Each car has 32 small ground rollers, so this core is needed 3.2 million times a year. It turns freely on a fixed steel pin, 2 mm dia, between two bracket faces that stand 15.85 mm either side of the roller's middle.

A soft TPE tread is moulded over it afterwards. The tread is 28 mm long, centred, 15 mm across in the middle and 11.8 at its ends. It must not creep along the core or peel off.

One roller can carry 3.2 N across its axis and up to 2.7 N along it, because the wheel drives through rollers set at 45°. It runs dry, among grit and fluff, and nobody will oil it.

The tread has to stay put under a 2.7 N push along the axis. I hold it in two ways: the core is polypropylene, to which a PP-based TPE bonds in the mould, and the tread lies between two flanges. The shank is 6.4 mm across and the flanges 9.2, so each gives a 1.4 mm step. They stay inside the tread's 11.8 mm ends and so keep off a flat floor.

The core is 31.2 mm long, which leaves 0.25 mm at each bracket face. Only a small ring round the bore, out to 4.6 mm diameter, bears there; beyond it the end falls away to cut friction.

The bore is 2.2 mm in the middle and widens to about 2.5 at the ends, since two slides form it and need draft to pull out. The play also lets some grit pass without jamming the roller.

The part in CadQuery (millimetres):

```python
"""Roller core."""

import cadquery as cq

PIN_RUN = 2.2
ROLLER_HALF = 14
CORE_R, CORE_FLANGE_R, CORE_HALF = 3.2, 4.6, 15.6


def both_sides(points):
    """A symmetric outline from its half at positive y."""
    return [*points, *((x, -y) for x, y in points[::-1] if y)]


half = [
    (PIN_RUN / 2, 0),
    (PIN_RUN / 2 + 0.14, CORE_HALF),
    (2.3, CORE_HALF),
    (CORE_FLANGE_R, CORE_HALF - 0.35),
    (CORE_FLANGE_R, ROLLER_HALF - 0.03),
    (CORE_R, ROLLER_HALF - 0.06),
]
core = (
    cq.Workplane("XZ")
    .polyline(both_sides(half))
    .close()
    .revolve(360, (0, 0), (0, 1))
    .edges("%CIRCLE")
    .filter(lambda e: abs(abs(e.Center().z) - (CORE_HALF - 0.35)) < 0.01)
    .fillet(0.8)
)

result = core
```
